We need the long wall of a ceiling fan unit's housing, 1175 mm long. It closes the box against about 120 Pa and carries half of a 4.4 kg motor and wheel. Depths run from the unit's top face, lengths from mid-length.

- Top panel: 0.76 mm thick, lies on the wall; 3.3 mm holes 9 mm in from the outer face, at -578.5, -16 and 578.5.
- End walls lap inside: 3.3 mm holes at depths 10 and 85, at ±578.5.
- Motor plate: 3.3 mm holes at depth 102, at 0 and ±318.
- Motor support: 3.3 mm holes at depth 122, at ±82.
- Filter seat: an angle spot-welded to the inner face, from depth 112.8 to 128.8; the motor support's rivets pass through it.
- Filter frame: M3 screws at depth 163, at ±556.5 and ±578.5. The frame's length scatters. Its gasket pushes each screw down with about 50 N.
- Corner tabs: 0.76 mm thick and 40 mm long, lie on the outer face under the heads of the filter screws; 3.4 mm holes. In a ceiling they reach from depth 142 to 170; turned end for end, from 156 to 184.
- The lower edge lies at depth 170, on the ceiling gasket.
- The end walls' top flanges start 20.5 mm in from the outer face.

Dry room air, 5 to 40 °C. 6,000 a year.

The loads are small: 120 Pa over 1.175 x 0.17 m is 24 N, the motor adds about 22 N, and 50 N from a filter screw is held by friction, since the screw stands 0.75 mm clear of its hole's edge: at 0.5 N m it clamps with about 0.5 / (0.2 x 0.003) = 830 N, which at a friction of 0.15 holds 125 N. Thin sheet is enough, so I use 0.76 mm zinc-coated steel, which needs no paint in dry air.

The top panel needs something to lie on and rivet to. One flange, bent inward along the top, gives it that. It is 20 mm wide, which just clears the end walls' flanges at 20.5 mm, and it starts 0.76 mm down so that the panel finishes level with the unit's top.

The blank is laser-cut with all its holes and bent once. The lower edge stays a plain cut edge, since it only has to lie flush on a gasket.

Rivet holes are 3.3 mm, matching the neighbours. The four holes for the M3 filter screws are opened to 4.5 mm, which takes up the scatter in the frame's length. The 5.6 mm screw heads would hardly span such holes, so they sit on the corner tabs, whose holes are 3.4 mm.

The part in build123d (millimetres):

```python
"""Side wall, lying on its outer face: x down from the unit's top face, y along the wall from mid-length, z inward."""

from build123d import *

LENGTH = 1175
DEPTH = 170
T, BEND_R = 0.76, 1  # zinc-coated sheet, inner bend radius
FLANGE = 20
EDGE = 9  # rivets from an edge
RIVET_HOLE = 3.3
M4_HOLE = 4.5
SIDE_TOP_RIVETS = (EDGE - LENGTH / 2, -16, LENGTH / 2 - EDGE)
CORNER_RIVETS = (10, 85)  # below the top face
TAB_L = 40
TAB_TOP = 156
TAB_SCREW, TAB_PITCH, TAB_Y = (TAB_TOP + DEPTH) / 2, TAB_L - 2 * EDGE, (LENGTH - TAB_L) / 2
TAB_SCREWS = [(TAB_SCREW, end * TAB_Y + side * TAB_PITCH / 2) for end in (-1, 1) for side in (-1, 1)]  # they run on into the filter's frame
SEAT_RIVETS = [(122, y) for y in (-82, 82)]  # below the top face, along the side wall; they also carry the motor support
DECK_RIVETS = [(102, y) for y in (-318, 0, 318)]
LAP_RIVETS = [(x, end * (LENGTH / 2 - EDGE)) for end in (-1, 1) for x in CORNER_RIVETS]


def folded(*points, t=T, r=BEND_R):
    """Section of a sheet whose middle runs through the points."""
    with BuildSketch() as section:
        with BuildLine():
            FilletPolyline(*points, radius=r + t / 2)
        trace(line_width=t)
    return section.sketch


with BuildPart() as wall:
    with BuildSketch(Plane.XZ):
        add(folded((1.5 * T, FLANGE), (1.5 * T, T / 2), (DEPTH, T / 2)))
    extrude(amount=LENGTH / 2, both=True)
    with Locations(*LAP_RIVETS, *DECK_RIVETS, *SEAT_RIVETS):
        Hole(RIVET_HOLE / 2)
    with Locations(*TAB_SCREWS):
        Hole(M4_HOLE / 2)  # wide, for the scatter of the filter's length
    with Locations(Plane.YZ), Locations(*[(y, EDGE) for y in SIDE_TOP_RIVETS]):
        Hole(RIVET_HOLE / 2)

result = wall.part
```
